We need the removable front shell of a small aircraft's fuselage, 60 a year. It comes off forwards at every battery change, with two screws. Datum: centreline, rotor masts' plane, floor; y runs aft, z up.

- A 1.5 mm sheet, top face at z 149, ends at y -188, where it is 40 wide. It locates the shell's bottom.
- Two posts with M3 threads end at x ±66.5, y -42, z 243.
- The top cover's edge runs from the roof at y -171, z 266 through -151, 256 to -128, 253, then level to the wing, which starts at y -46 and has its underside at z 252.5. Match the cover's skin. It is the upper part of an oval pod, in section a superellipse of exponent 2.9, whose half width is 57 at y -170, 65 at -130 and 71 at -30. The pod is that wide at z 203, 212 and 232, and its roof there is at z 267, 290 and 313.
- Speed controllers, 60 long and 30 high, are centred at y -114, z 194, reach x ±52.5, and need cooling air.
- A 4 mm pitot tube at z 140.5 reaches y -206; stay clear of it.

Stay behind y -265. It flies at 22 m/s in dry weather, and should be white.

The shell must line up with its neighbours yet come off with two screws, so its front end hooks on and only its rear is screwed. A groove 1.7 mm high takes the 1.5 mm sheet over 7 mm of its length, and flares at the mouth so that it finds the edge. The lip below ends at z 145.3, which clears the pitot tube by 2.8 mm.

At 60 a year a mould for this double-curved shape wouldn't pay. It is sintered in PA12 with a 1.5 mm wall, then sanded and painted white. Pads inside meet the posts and leave 2 mm under each screw head, which sits in a 6.2 mm recess.

Two openings in front let air in, and three slots of 36 x 4 mm on each side let it out beside the speed controllers. The edge stays at least 0.6 mm below the top cover and the wing, so paint and print tolerance don't make them bind. A shallow groove with a bead behind it runs along the upper flank.

CAD program (CadQuery, mm):

```python
"""Nose."""

import math
import cadquery as cq

CLEAR = {2: 2.2, 2.5: 2.9, 3: 3.4}  # clearance holes
TILT_Z = 265
SHEET, FRAME_IN = 1.5, 40
FRAME_OUT = FRAME_IN + SHEET
TRAY_Z = 147.5
TAB_PLAY = 0.2
TRAY_NOSE = (-188, 20)
NOSE_SHELF_Y, NOSE_CHIN_Y, NOSE_LIP = -178, -181, 2  # the tray's tip slides into a groove between shelf and chin
POST_AT, POST_L = (-42, 243), 25  # canopy posts
WING_TOP = [(-46, -4.5), (-43, 0.5), (-33, 6.8), (-18, 11), (0, 12.5), (20, 11), (45, 6.3), (74, -1.4)]
WING_CHIN = [(-46, -4.5), (-43.5, -9), (-35, -11.7), (-20, -12.5)]
WING_SOLE = WING_CHIN[-1][1]
CANOPY = [(-243, 41, 160, 229, 192), (-195, 51, 145, 249, 197), (-170, 57, 134, 267, 203), (-130, 65, 125, 290, 212), (-80, 70, 125, 306, 222),
          (-30, 71, 136, 313, 232), (20, 69, 160, 312, 240), (70, 61, 188, 302, 247), (115, 50, 215, 288, 254), (174, 42, 232, 278, 257)]
CANOPY_DOMES, CANOPY_FULL, CANOPY_WALL = (22, 28), 2.9, 1.5
SEAM = [(-176, 272), (-168, 263), (-151, 256), (-128, 253)]
GROOVE = [(-200, 255), (-193, 248), (-179, 244.5), (-156, 243), (-126, 246), (-88, 254)]
CHEEK = [(-122, TRAY_Z + SHEET), (-92, 168), (-76, 187), (-56, 216), (-33, 236), (-14, 246)]
SEAM_GAP = 0.6
GROOVE_DEPTH = 2
GROOVE_ACROSS = (-2.5, -3)
EYE = [(10, 216), (10, 196), (48, 210), (48, 215)]
GILL_YS, GILL_Z, GILL = (-146, -134, -122), 201, (36, 4)


def flared(*ends):
    """A slot along y that opens out, between two rectangles given as (y, x0, x1, z0, z1)."""
    wires = [cq.Wire.makePolygon([cq.Vector(x0, y, z0), cq.Vector(x1, y, z0), cq.Vector(x1, y, z1), cq.Vector(x0, y, z1)], close=True) for y, x0, x1, z0, z1 in ends]
    return cq.Solid.makeLoft(wires, True)


def eased(rows, count, sizes, crowd=0.0):
    """Rows at even steps, or crowded toward both ends, on curves that pass through the given ones and never overshoot them."""
    steps = [math.hypot(b[0] - a[0], max(abs(b[i] - a[i]) for i in sizes)) for a, b in zip(rows, rows[1:])]
    rates = [[(v - u) / h for u, v in zip(a, b)] for a, b, h in zip(rows, rows[1:], steps)]
    slopes = [rates[0], *([2 * p * q / (p + q) if p * q > 0 else 0 for p, q in zip(a, b)] for a, b in zip(rates, rates[1:])), rates[-1]]
    out = []
    for i in range(count):
        turn = math.tau * i / (count - 1)
        s, k = sum(steps) * (turn - crowd * math.sin(turn)) / math.tau, 0
        while k < len(steps) - 1 and s > steps[k]:
            s, k = s - steps[k], k + 1
        t, h = s / steps[k], steps[k]
        out.append([(1 + 2 * t) * (1 - t) ** 2 * a + t * (1 - t) ** 2 * h * p + t * t * (3 - 2 * t) * b + t * t * (t - 1) * h * q for a, b, p, q in zip(rows[k], rows[k + 1], slopes[k], slopes[k + 1])])
    return out


def canopy_section(y, half, low, high, mid):
    """A full oval across the fuselage."""
    edges = []
    for rise in (high - mid, low - mid):
        turns = [k * math.pi / 400 for k in range(401)]
        fine = [cq.Vector(half * math.copysign(abs(math.cos(t)) ** (2 / CANOPY_FULL), math.cos(t)), y, mid + rise * (math.sin(t) ** (2 / CANOPY_FULL) if 0 < k < 400 else 0)) for k, t in enumerate(turns)]
        run = [0.0]
        for a, b in zip(fine, fine[1:]):
            run.append(run[-1] + (b - a).Length)
        points = [fine[0]]
        for k in range(1, 12):
            s = run[-1] * k / 12
            i = sum(r <= s for r in run) - 1
            points.append(fine[i] + (fine[i + 1] - fine[i]) * ((s - run[i]) / (run[i + 1] - run[i])))
        points.append(fine[-1])
        tangents = [cq.Vector(0, 0, math.copysign(run[-1] / 12, way * rise)) for way in (1, -1)]
        edges.append(cq.Edge.makeSpline(points, tangents=tangents, parameters=[float(k) for k in range(13)], scale=False))
    return cq.Wire.assembleEdges(edges)


def canopy_body(wall=0.0):
    """The pod, domed at both ends, or the room that lies so far inside its skin."""
    def lean(k, i):
        a, b = CANOPY[max(k - 1, 0)], CANOPY[min(k + 1, len(CANOPY) - 1)]
        return wall * math.hypot(1, (b[i] - a[i]) / (b[0] - a[0]))

    def dome(row, way, depth):
        y, half, low, high, mid = row
        return [(y + way * (wall + (depth - wall) * (1 - math.sqrt(1 - f * f))), half * f, mid + (low - mid) * f, mid + (high - mid) * f, mid) for f in (0.12, 0.2, 0.3, 0.4, 0.5, 0.6, 0.7, 0.8, 0.87, 0.93)]

    rows = [(y, half - lean(k, 1), low + lean(k, 2), high - lean(k, 3), mid) for k, (y, half, low, high, mid) in enumerate(CANOPY)]
    rows = dome(rows[0], 1, CANOPY_DOMES[0]) + rows[1:-1] + dome(rows[-1], -1, CANOPY_DOMES[1])[::-1]
    return cq.Workplane(obj=cq.Solid.makeLoft([canopy_section(*row) for row in eased(rows, 36, (1, 2, 3), crowd=0.6)]))


def moved(points, dy, dz):
    return [(y + dy, z + dz) for y, z in points]


def side_view(*runs):
    """A prism across the fuselage. Each run is a corner (y, z) or a list of points on a curve."""
    runs = [run if isinstance(run, list) else [run] for run in runs]
    outline = cq.Workplane("YZ", origin=(-100, 0, 0)).moveTo(*runs[0][0])
    for k, run in enumerate(runs):
        if k > 0:
            outline = outline.lineTo(*run[0])
        if len(run) > 1:
            outline = outline.spline(run[1:], includeCurrent=True)
    return outline.close().extrude(200)


def post_ends(radius, start):
    """A round pad or recess at the outer end of each canopy post."""
    return cq.Workplane("YZ", origin=(start, *POST_AT)).circle(radius).extrude(10).mirror("YZ", union=True)


def make_nose():
    floor, under_wing = TRAY_Z + SHEET, TILT_Z + WING_SOLE - SEAM_GAP
    groove, (tip_y, tip_x) = TRAY_Z - TAB_PLAY, TRAY_NOSE
    seam = moved(SEAM, -SEAM_GAP / 2, -SEAM_GAP)
    nose = canopy_body().intersect(
        side_view((-260, groove - NOSE_LIP), (NOSE_CHIN_Y, groove - NOSE_LIP), (NOSE_CHIN_Y, floor), CHEEK, (CHEEK[-1][0], under_wing), (WING_TOP[0][0], under_wing), seam[::-1], (-260, seam[0][1]))
    )

    # shelf that rests on the tray
    shelf = cq.Workplane(origin=(0, NOSE_SHELF_Y - 80, floor + NOSE_LIP - 20)).box(140, 80, 20, centered=(True, False, False))
    # bead behind the groove
    bead = side_view(moved(GROOVE, *(-v for v in GROOVE_ACROSS)), moved(GROOVE, *(2 * v for v in GROOVE_ACROSS))[::-1]).cut(canopy_body(CANOPY_WALL + GROOVE_DEPTH))
    # pads for the posts
    pads = post_ends(4.5, FRAME_OUT + POST_L)
    room = canopy_body(CANOPY_WALL).cut(shelf).cut(bead).cut(pads)
    nose = nose.cut(room)

    nose = nose.cut(side_view(GROOVE, moved(GROOVE, *GROOVE_ACROSS)[::-1]).cut(canopy_body(GROOVE_DEPTH)))

    eye = cq.Sketch().polygon([*EYE, EYE[0]]).vertices().fillet(1.5)
    eyes = cq.Workplane("XZ", origin=(0, -190, 0)).placeSketch(eye).extrude(70).mirror("YZ", union=True)
    gills = cq.Workplane("YZ").pushPoints([(y, GILL_Z) for y in GILL_YS]).slot2D(*GILL, 94).extrude(80, both=True)
    nose = nose.cut(eyes).cut(gills)

    nose = nose.cut(flared((tip_y - 0.5, -tip_x, tip_x, groove, floor), (NOSE_CHIN_Y, -tip_x - 5.5, tip_x + 5.5, groove - 0.6, floor)))
    nose = nose.cut(cq.Workplane("YZ", origin=(0, *POST_AT)).circle(CLEAR[3] / 2).extrude(80, both=True))
    return nose.cut(post_ends(3.1, FRAME_OUT + POST_L + 2))


result = make_nose()
```
